Sixteen of these go into each robot, in pairs, as the running faces of its track wheels. That makes 16,000 a year, so the piece price matters.

Work from the wheel's axis. The hub's pilot is 10.97 mm in diameter and 1.5 mm long, and must centre the disc closely. Three M3 stand-offs on a 20 mm circle hold the two discs of a wheel 17 mm apart. The track's back runs 26.5 mm from the axis, on the disc's edge. It is smooth acetal. The wheel measures 21 mm over both discs.

One disc may briefly carry 35 N anywhere on its rim, and 28 N sideways from the track. The robot has a tight mass limit and runs indoors on dry floors.

The 21 mm overall width, less the 17 mm gap, leaves 2 mm for each disc, and the track sets the diameter at 53 mm. What remains open is how to make it cheap and light.

At 16,000 a year a progressive die pays, so the disc is pierced and blanked from 5052-H32 strip. Only the centre needs more accuracy than the die gives. It is reamed to 11 mm, with a 0.2 mm chamfer on the hub's side to help it over the pilot.

Three curved windows between the screws, from 14 to 21 mm radius, remove about a fifth of the metal. They leave a rim 5.5 mm deep. Taken as a simple beam over one window, the rim sees about 23 MPa under 35 N, and 51 MPa under 28 N sideways. The window corners have a 1 mm radius. The screw holes are 3.4 mm, since the pilot does the centring.

The part in build123d (millimetres):

```python
"""Wheel disc."""

import math
from build123d import *

CLEAR_M3 = 3.4
DISC_T = 2
WHEEL_D = 53
WHEEL_BOLT_R = 10
WHEEL_WINDOW = (14, 21, 64, 1)  # inner and outer radius, angle, corner radius
DISC_BORE = 11
DISC_LEAD_IN = 0.2


def polar(r, angle):
    return r * math.cos(math.radians(angle)), r * math.sin(math.radians(angle))


def curved_windows(inner, outer, angle, corner):
    """Three windows, midway between the three screws."""
    with BuildSketch() as window:
        Circle(outer)
        Circle(inner, mode=Mode.SUBTRACT)
        Polygon((0, 0), polar(2 * outer, -angle / 2), polar(2 * outer, angle / 2), align=None, mode=Mode.INTERSECT)
        fillet(window.vertices(), corner)
    with BuildSketch() as windows:
        for turn in (60, 180, 300):
            add(window.sketch, rotation=turn)
    return windows.sketch


windows = curved_windows(*WHEEL_WINDOW)
with BuildPart() as disc:
    with BuildSketch():
        Circle(WHEEL_D / 2)
        add(windows, mode=Mode.SUBTRACT)
        Circle(DISC_BORE / 2, mode=Mode.SUBTRACT)
        with PolarLocations(WHEEL_BOLT_R, 3):
            Circle(CLEAR_M3 / 2, mode=Mode.SUBTRACT)
    extrude(amount=DISC_T)
    chamfer(disc.edges().group_by(Axis.Z)[0].filter_by(lambda e: e.is_closed and abs(e.radius - DISC_BORE / 2) < 0.01), DISC_LEAD_IN)

result = disc.part
```
